Base of a four-arm cloth tester. Sizes in mm. On each arm, x runs outward from the centre and y across.

- Opposite arms pull against each other through it: up to 12.5 kN, 131 above its top.
- Stand below, 1,106 square: M8 threads at x 538, y ±250 and ±500.
- Rail plates on y ±120: M10 threads underneath at x 170, 290, 410. Dowels of 8 at y −120: x 210 and 370 on X arms, ±370 on Y1.
- Screw supports at x 433: M10 screws at y ±46, M12 threads underneath at ±20, pins of 8 at ±6.
- Switch bases: M5 screws at x 196.7, 246.7, 340.7, 390.7, y 72. M16 cable gland at x 293.7, y 88. Both y are negative on X1 and Y1.
- Cables pass at x 470, y −158.
- Control boxes and a camera arm stand near the corners. In plan, with X1 along +x and Y1 along +y, the main box is at (412, −478): M4 screws at (392, −458) and (432, −498), cable holes of 22 at x 346, 412 and 478, y −478. Stop boxes are at ±(506, 506): M4 screws at ±(486, 526) and ±(526, 486), cable holes of 13 at ±(486, 486). The camera arm has M6 screws at (−383, 505) and (−307, 505).
- The camera's cable passes a hole of 40 at (−433, 433), with a cord grip below; a spare hole of 40 at (−283, 343) is plugged. Earth screw: M5 from below at (430, 250).
- Floor space 1,300 square; 20 a year.

The plate has to close the force loop and give every arm one flat datum. At 12.5 kN the moment about its middle is 12,500 x (131 + 12) = 1.8 kN m. Over 1,120 x 24.5²/6 that is 16 MPa on average, so mild steel S235 is enough.

Twenty a year don't pay for a casting pattern. The blank is plasma cut from 30 mm plate, milled, and ground on both sides to 24.5 mm. At 1,120 mm square it covers the stand by 7 mm all round.

The stand's M8 heads are sunk below the top. Rail plates are screwed from below, which leaves the channel between them free. Their dowel holes are blind and 16 mm deep; the supports' pin holes go through. One 46 x 26 mm slot on each arm passes the cables, with threads underneath for a cord grip. The top edge has a 1 mm chamfer.

The part in CadQuery (millimetres):

```python
"""Table."""

import math
import cadquery as cq

PITCH = {3: 0.5, 4: 0.7, 5: 0.8, 6: 1, 8: 1.25, 10: 1.5, 12: 1.75, 16: 2}
TAP_DRILL = {3: 2.5, 4: 3.3, 5: 4.2, 6: 5, 8: 6.8, 10: 8.5, 12: 10.2, 16: 14}
CLEAR = {3: 3.4, 4: 4.5, 5: 5.5, 6: 6.6, 8: 9, 10: 11, 12: 13}
COUNTERBORE = {5: 9.5, 6: 11, 8: 14.5, 10: 17.5, 12: 19}
DRILL_POINT = 140
TAP_RUN_OUT = 3  # pitches of drilled hole under a blind thread
JIG_CHIP_ROOM = 0.5  # drilled hole under a reamed one
LEAD_IN = 0.5
WELD_STOCK = 1  # cut from the drive plate's seat for the load cell after welding
STROKE_IN = 44
STROKE_OUT = 56
CORNER_ZONE = 12  # neighbouring grips would meet 17 in; only one of the two may come in further than this
TABLE, TABLE_EDGE = 1120, 1
UNDER_THREAD = 12
TABLE_T = 24.5  # 30 plate, milled and ground on both sides
TABLE_SCREWS = [(538, y) for y in (-500, -250, 250, 500)]
CABLE_SLOT_AT, CABLE_SLOT = (470, -158), (46, 26)
CORNER_HOLES, CORNER_HOLE_D = [(-433, 433), (-283, 343)], 40
CORD_MOUNTS = [(-24, 24), (14, 24)]
GLAND_D, GLAND_PITCH = 16, 1.5
RAIL_Y = 120
SIDE_SCREWS = (170, 290, 410)
SHORT_DOWELS, LONG_DOWELS = (210, 370), (-370, 370)  # one plate of each pair is dowelled; the crosshead sets the other parallel to it
DOWEL_D = 8
DOWEL_DEPTH = 16
JAW_X = 167
JAW_W = 70
M8_SINK = 8.2
LUG_T = 20
LUG_LET_IN = 2.5
LUG_X = JAW_X + JAW_W - LUG_LET_IN
CELL_L = 76.2
CELL_X = LUG_X + LUG_T + CELL_L / 2
DRIVE_T = 20
DRIVE_X = CELL_X + CELL_L / 2 - WELD_STOCK
DRIVE_BACK = DRIVE_X + DRIVE_T
CROSS_W = 50
CROSS_X = DRIVE_BACK - CROSS_W / 2
SUPPORT_X = 422
SUPPORT_T = 22
SUPPORT_SCREW_Y = 46
SUPPORT_ANCHOR_Y = 20
SUPPORT_DOWEL_Y = 6
LIMIT_SIDE = (-1, -1, 1, 1)
SWITCH_Y = 88
SWITCH_PITCH = STROKE_IN - CORNER_ZONE
BASE_SCREWS = [(-25, -16), (25, -16)]
TIP_LEAD, HEEL_LEAD = 4, 9  # a switch trips this far ahead of the flag's flat foot, at its cut tip and at its bent heel
FLAG_T = 4
FLAG_FOOT = 37
FLAG_X = -CROSS_W / 2 - HEEL_LEAD
FLAG_TIP, FLAG_HEEL = CROSS_X + FLAG_X - FLAG_FOOT, CROSS_X + FLAG_X - 1.5 * FLAG_T  # the ends of its flat foot
BASE_X = (FLAG_TIP - TIP_LEAD - STROKE_IN + SWITCH_PITCH / 2, FLAG_HEEL + HEEL_LEAD + STROKE_OUT + SWITCH_PITCH / 2)
GLAND_X = sum(BASE_X) / 2
CASE_SCREWS = [(-20, 20), (20, -20)]
CASE_THREAD = 8
BUTTON_PITCH = 66
CONTROL_BOX_AT, CONTROL_ENTRIES, CONTROL_ENTRY_D = (412, -478), [(i * BUTTON_PITCH, 0) for i in (-1, 0, 1)], 22  # under isolator, start and stop
STOP_BOX_XY, STOP_BOX_CORNERS, STOP_ENTRY, STOP_ENTRY_D = 506, (0, 2), (-20, -20), 13
BOND_AT = (430, 250)
BOOM_AT = (-345, 505)
BOOM_SCREW_X = 38


def turned(points, arm):
    """Points of an arm's plan in the table's plan."""
    c, s = ((1, 0), (0, 1), (-1, 0), (0, -1))[arm]
    return [(x * c - y * s, x * s + y * c) for x, y in points]


def on_all_arms(points):
    return [p for arm in range(4) for p in turned(points, arm)]


def under_control_box(points):
    return [(CONTROL_BOX_AT[0] + x, CONTROL_BOX_AT[1] + y) for x, y in points]


def under_stop_boxes(points):
    return [p for corner in STOP_BOX_CORNERS for p in turned([(STOP_BOX_XY + x, STOP_BOX_XY + y) for x, y in points], corner)]


SUPPORT_MID = SUPPORT_X + SUPPORT_T / 2
TABLE_BOLTS = on_all_arms(TABLE_SCREWS)
TABLE_SIDE_SCREWS = on_all_arms([(x, side * RAIL_Y) for side in (-1, 1) for x in SIDE_SCREWS])
TABLE_SIDE_DOWELS = [p for arm, row in ((0, SHORT_DOWELS), (2, SHORT_DOWELS), (1, LONG_DOWELS)) for p in turned([(x, -RAIL_Y) for x in row], arm)]
TABLE_SUPPORT_SCREWS = on_all_arms([(SUPPORT_MID, side * SUPPORT_SCREW_Y) for side in (-1, 1)])
TABLE_SUPPORT_DOWELS = on_all_arms([(SUPPORT_MID, side * SUPPORT_DOWEL_Y) for side in (-1, 1)])
TABLE_BASE_SCREWS = [p for arm, side in enumerate(LIMIT_SIDE) for p in turned([(base + x, side * (SWITCH_Y + y)) for base in BASE_X for x, y in BASE_SCREWS], arm)]
TABLE_CASE_SCREWS = under_control_box(CASE_SCREWS) + under_stop_boxes(CASE_SCREWS)
TABLE_ENTRIES = [(under_control_box(CONTROL_ENTRIES), CONTROL_ENTRY_D), (under_stop_boxes([STOP_ENTRY]), STOP_ENTRY_D)]
TABLE_ANCHORS = on_all_arms([(SUPPORT_MID, side * SUPPORT_ANCHOR_Y) for side in (-1, 1)])
TABLE_GLANDS = [p for arm, side in enumerate(LIMIT_SIDE) for p in turned([(GLAND_X, side * SWITCH_Y)], arm)]
TABLE_CORD_MOUNTS = on_all_arms([(CABLE_SLOT_AT[0] + x, CABLE_SLOT_AT[1] + y) for x, y in CORD_MOUNTS]) + [(CORNER_HOLES[0][0] + x, CORNER_HOLES[0][1] + y) for x, y in CORD_MOUNTS]
TABLE_BOOM_SCREWS = [(BOOM_AT[0] + side * BOOM_SCREW_X, BOOM_AT[1]) for side in (-1, 1)]


def point_length(d):
    return d / 2 / math.tan(math.radians(DRILL_POINT / 2))


def drilled(d, depth, mouth):
    """A blind hole's solid, down from the origin: the mouth's half profile, then the drilled end."""
    end = [(d / 2, mouth[-1][1]), (d / 2, -depth), (0, -depth - point_length(d))]
    return cq.Workplane("XZ").polyline([(0, 0), *mouth, *end]).close().revolve(360, (0, 0), (0, 1)).val()


def tapped(m, depth):
    return drilled(TAP_DRILL[m], depth + TAP_RUN_OUT * PITCH[m], [(m / 2, 0), (m / 2, -depth)])


def reamed(d, depth, chip_room):
    return drilled(d - 0.2, depth + chip_room, [(d / 2 + LEAD_IN, 0), (d / 2, -LEAD_IN), (d / 2, -depth)])


def cut_at(body, points, tool):
    return body.pushPoints(points).cutEach(lambda loc: tool.moved(loc), True)


table = cq.Workplane("XY").rect(TABLE, TABLE).extrude(-TABLE_T).edges("|Z").fillet(3)
for arm in range(4):
    table = table.pushPoints(turned([CABLE_SLOT_AT], arm)).slot2D(*CABLE_SLOT, 90 * arm).cutBlind(-TABLE_T)
for places, d in ((CORNER_HOLES, CORNER_HOLE_D), *TABLE_ENTRIES, (TABLE_GLANDS, GLAND_D - GLAND_PITCH)):
    table = table.pushPoints(places).hole(d)
table = table.faces(">Z").edges().chamfer(TABLE_EDGE)

# threads and gland seats from below
table = cut_at(
    table,
    [(x, y, -TABLE_T) for x, y in (*TABLE_CORD_MOUNTS, BOND_AT)],
    tapped(5, UNDER_THREAD).rotate(cq.Vector(0, 0, 0), cq.Vector(1, 0, 0), 180),
)
table = table.cut(
    cq.Workplane("XY", origin=(0, 0, -TABLE_T)).pushPoints(TABLE_GLANDS).circle(GLAND_D / 2).extrude(UNDER_THREAD)
)

# holes from above
table = cut_at(table, TABLE_CASE_SCREWS, tapped(4, CASE_THREAD))
table = table.pushPoints(TABLE_BOLTS).cboreHole(CLEAR[8], COUNTERBORE[8], M8_SINK)
for places, d in ((TABLE_SIDE_SCREWS, CLEAR[10]), (TABLE_SUPPORT_SCREWS, 10), (TABLE_BASE_SCREWS, 5), (TABLE_BOOM_SCREWS, 6), (TABLE_ANCHORS, CLEAR[12])):
    table = table.pushPoints(places).hole(d)
table = cut_at(table, TABLE_SIDE_DOWELS, reamed(DOWEL_D, DOWEL_DEPTH, JIG_CHIP_ROOM))
table = table.pushPoints(TABLE_SUPPORT_DOWELS).cskHole(DOWEL_D, DOWEL_D + 2 * LEAD_IN, 90)

result = table
```
